Design the intermediate shaft of a mower's two-stage spur gearbox. All places are along its axis, from the gearbox's mounting face.

- It drives an output wheel of 92 teeth, module 1.25, 20° pressure angle, from −4 to 16, at a centre distance of 68.125 mm.
- The output wheel gives 116 N m continuously and 186 N m at peak.
- It is driven by a gear with a 15 mm bore, from −18 to −6, through a 5 × 5 × 10 mm key centred at −12. The gear is pressed on.
- Bearings with 12 mm bores sit from −27.5 to −19.5 and from 18 to 28, pressed on the shaft.
- It runs in grease at up to 425 rpm, in both directions.
- Make 1,000 a year.

The centre distance leaves 17 teeth for the pinion. Its root is only 18.1 mm across, so a separate pinion on a 12 or 15 mm shaft would have almost no metal over its keyway. Shaft and teeth are therefore one piece.

At 116 N m the teeth carry 2,020 N, and the contact stress is about 1,130 MPa. That needs a hard surface on a tough core: 16MnCr5, turned, hobbed and case-hardened. The teeth are 23 mm long, so they overlap the wheel at both ends.

The 15.03 mm seat gives the driven gear its press fit, and the pinion's end face is its stop. Peak torque is 186 / 5.41 = 34 N m, or about 100 MPa of shear on the 12 mm core under the keyseat. The bearing seats are 12.01 mm, each with a shoulder. All three seats are ground after hardening.

CAD program (CadQuery, mm):

```python
"""Pinion shaft."""

import math
import cadquery as cq


def polar(radius, angle):
    return radius * math.cos(math.radians(angle)), radius * math.sin(math.radians(angle))


STAGE_2 = (1.25, 17, 92)
BACKLASH = 0.08
PINION = (-6, 17)
LAY_INNER = (12, 28, 8, -27.5)
LAY_OUTER = (12, 32, 10, 18)
WHEEL_1_KEY = (5, 5, 10, 3, 15, -12)


def gear(module, teeth, bottom, top):
    """A 20 degree involute gear from bottom to top, one tooth on +x."""
    pitch = module * teeth / 2
    base, root, tip = pitch * math.cos(math.radians(20)), pitch - 1.25 * module, pitch + module
    involute = lambda r: math.sqrt(max(r / base, 1) ** 2 - 1) - math.acos(min(base / r, 1))
    half = lambda r: math.degrees((math.pi * module / 2 - BACKLASH) / (2 * pitch) + involute(pitch) - involute(r))
    radii = (root, pitch - 0.1 * module, tip)
    profile = cq.Workplane("XY", origin=(0, 0, bottom)).moveTo(*polar(root, -half(root)))
    for k in range(teeth):
        at = 360 / teeth * k
        up, down = [polar(r, at - half(r)) for r in radii], [polar(r, at + half(r)) for r in radii[::-1]]
        if k:
            profile = profile.lineTo(*up[0])
        profile = profile.threePointArc(*up[1:]).lineTo(*down[0]).threePointArc(*down[1:])
    return profile.close().extrude(top - bottom)


def turned(*profile):
    """The solid of a profile of (radius, z) corners about the z axis."""
    return cq.Workplane("XZ").polyline(profile).close().revolve(360, (0, 0), (0, 1))


def stepped(*steps, chamfer=0.5):
    """The profile of a shaft from its steps (diameter, from, to), rising along z, each outer corner chamfered."""
    points = []
    for before, (d, a, b), after in zip([(0,), *steps], steps, [*steps[1:], (0,)]):
        points += [(d / 2 - chamfer, a), (d / 2, a + chamfer)] if d - before[0] > 2.5 * chamfer else [(d / 2, a)]
        points += [(d / 2, b - chamfer), (d / 2 - chamfer, b)] if d - after[0] > 2.5 * chamfer else [(d / 2, b)]
    return points


def solid_shaft(profile):
    return [(0, profile[0][1]), *profile, (0, profile[-1][1])]


def keyseat(key):
    """The round-ended seat of a DIN 6885 key on the +x side of a shaft along z."""
    w, h, length, depth, d, z = key
    plane = cq.Plane(origin=(d / 2 - depth, 0, z), xDir=(0, 0, 1), normal=(1, 0, 0))
    return cq.Workplane(plane).slot2D(length, w).extrude(h)


TIGHT = (0.03, 0.05)  # TIGHT[0] is the driven gear's press fit, on its ground seat; TIGHT[1] isn't used on this shaft
LAY_SHOULDER = LAY_INNER[3] + LAY_INNER[2]
PINION_STEPS = [(LAY_INNER[0] + 0.01, LAY_INNER[3], LAY_SHOULDER), (WHEEL_1_KEY[4] + TIGHT[0], LAY_SHOULDER, PINION[0]),
                (16, PINION[0], LAY_OUTER[3]), (LAY_OUTER[0] + 0.01, LAY_OUTER[3], LAY_OUTER[3] + LAY_OUTER[2])]

shaft = (
    turned(*solid_shaft(stepped(*PINION_STEPS)))
    .union(gear(*STAGE_2[:2], *PINION))
    .cut(keyseat(WHEEL_1_KEY))
)

result = shaft
```
